A force sensor has to be mounted on a robot's tool flange, and the two patterns do not match. The flange is ISO 9409-1-50-4-M6: 63 mm across, four M6 threads on a 50 mm circle, a 6 mm dowel on the same circle and a 31.5 mm recess, 6 mm deep. The sensor has a 92 mm flange, 4 mm thick, with a 32 mm pilot 2.5 mm long and eight holes for M4 on an 84 mm circle; four screws hold the sensor and four long ones hold a frame above it. A cable passes through the middle. The wrist can apply up to 36 Nm. Make 100 a year for oily surroundings.

Two round patterns on one axis call for a turned piece. I use 6061, drilled on the mill, and anodise it against oil and handling.

The M6 heads must disappear below the sensor. In a body 18 mm thick they sink into 10.5 mm counterbores, 10 mm deep, over an 8 mm floor. At 36 Nm, two screws 35 mm apart share about 1,000 N, which that floor carries easily.

A 31.42 mm spigot, 5 mm long, centres the piece in the recess with 0.08 mm of play, so it still goes on together with the dowel. The dowel hole is reamed right through. On the sensor side a 32 mm recess takes the pilot. The body is 63 mm across like the flange and widens to 92 mm only for the last 10 mm, where the eight M4 threads need it. A 26 mm bore passes the cable.

The part in build123d (millimetres):

```python
"""Sensor adapter. z runs from the wrist's centre toward the sensor; the tool flange's face lies at z = 122."""

import math
from dataclasses import dataclass, replace
from build123d import *

LEAD_IN = 0.5
PILOT_PLAY = 0.08
FLANGE_FACE, ISO_D, ISO_PCD, ISO_RECESS, ISO_DOWEL = 122, 63, 50, 31.5, 6  # ISO 9409-1-50-4-M6
ADAPTER_END = 140
SENSOR_FLANGE = 92
SENSOR_PCD = 84
SENSOR_PILOT = 32
PITCH = {2: 0.4, 2.5: 0.45, 3: 0.5, 4: 0.7, 5: 0.8, 6: 1, 8: 1.25, 10: 1.5, 12: 1.75, 20: 1.5}
CLEAR = {2: 2.4, 2.5: 2.9, 3: 3.4, 4: 4.5, 5: 5.5, 6: 6.6, 8: 9, 10: 11}
UP, DOWN = Vector(0, 0, 1), Vector(0, 0, -1)


@dataclass(frozen=True)
class Bore:
    """A drilled hole from its mouth. kind: plain, tap or ream. head: a counterbore (across, deep), or a countersink (across, 0)."""
    at: Vector
    along: Vector
    d: float
    depth: float
    kind: str = "plain"
    blind: bool = False
    head: tuple = None

    def moved(self, place):
        return replace(self, at=spot(place, self.at), along=way(place, self.along))


def spot(place, point=(0, 0, 0)):
    return (place * Pos(Vector(point))).position


def way(place, direction=UP):
    return spot(place, direction) - place.position


def circle_of(pcd, count, start=0):
    return [(pcd / 2 * math.cos(a), pcd / 2 * math.sin(a)) for a in (math.radians(start + 360 * k / count) for k in range(count))]


def bores(spots, z, along, d, depth, kind="plain", blind=False, head=None):
    return [Bore(Vector(x, y, z), along, d, depth, kind, blind, head) for x, y in spots]


def drilled(holes):
    """What the holes take away. A blind thread is drilled three pitches deeper than it is tapped."""
    tools = []
    for h in holes:
        r, side = h.d / 2, [(0, -1)]
        if h.head and h.head[1]:
            side += [(h.head[0] / 2, -1), (h.head[0] / 2, h.head[1]), (r, h.head[1])]
        elif h.head:
            side += [(h.head[0] / 2 + 1, -1), (r, h.head[0] / 2 - r)]
        else:
            side += [(r, -1)]
        end = h.depth + (0 if h.blind else 0.5)
        side += [(r, end)]
        if h.blind and h.kind != "plain":
            core, more = (r - PITCH[h.d] / 2, 3 * PITCH[h.d]) if h.kind == "tap" else (r - 0.1, 0.5)
            side += [(core, end), (core, end + more)]
        tools.append(Solid.revolve(half_section([*side, (0, side[-1][1])]), 360, Axis.Z).moved(Plane(h.at, z_dir=h.along).location))
    return tools


def chamfered(points):
    """A closed outline of (r, z); a third figure chamfers that corner."""
    out = []
    for k, p in enumerate(points):
        if len(p) == 2:
            out.append(p)
            continue
        for q in (points[k - 1], points[(k + 1) % len(points)]):
            part = p[2] / math.dist(p[:2], q[:2])
            out.append((p[0] + (q[0] - p[0]) * part, p[1] + (q[1] - p[1]) * part))
    return out


def half_section(points):
    return Face(Wire.make_polygon([(r, 0, z) for r, z in chamfered(points)]))


ISO_BOLTS, ISO_PIN = circle_of(ISO_PCD, 4, 45), [(ISO_PCD / 2, 0)]
SENSOR_BOLTS = circle_of(SENSOR_PCD, 4)
FRAME_SPOTS = circle_of(SENSOR_PCD, 4, 45)
ADAPTER_FLOOR = 8
ADAPTER_BORE = 26


def sensor_adapter_outline():
    spigot, step = (ISO_RECESS - PILOT_PLAY) / 2, FLANGE_FACE + 8
    return [(ADAPTER_BORE / 2, FLANGE_FACE - 5, LEAD_IN), (spigot, FLANGE_FACE - 5, LEAD_IN), (spigot, FLANGE_FACE), (ISO_D / 2, FLANGE_FACE, LEAD_IN), (ISO_D / 2, step), (SENSOR_FLANGE / 2, step, LEAD_IN),
            (SENSOR_FLANGE / 2, ADAPTER_END, LEAD_IN), (SENSOR_PILOT / 2, ADAPTER_END, LEAD_IN), (SENSOR_PILOT / 2, ADAPTER_END - 3), (ADAPTER_BORE / 2, ADAPTER_END - 3)]


def sensor_adapter_holes():
    thick = ADAPTER_END - FLANGE_FACE
    return [*bores(ISO_BOLTS, ADAPTER_END, DOWN, CLEAR[6], thick, head=(10.5, thick - ADAPTER_FLOOR)), *bores(ISO_PIN, ADAPTER_END, DOWN, ISO_DOWEL, thick, "ream"), *bores(SENSOR_BOLTS + FRAME_SPOTS, ADAPTER_END, DOWN, 4, 10, "tap")]


with BuildPart() as adapter:
    revolve(half_section(sensor_adapter_outline()), Axis.Z)
    add(drilled(sensor_adapter_holes()), mode=Mode.SUBTRACT)

result = adapter.part
```
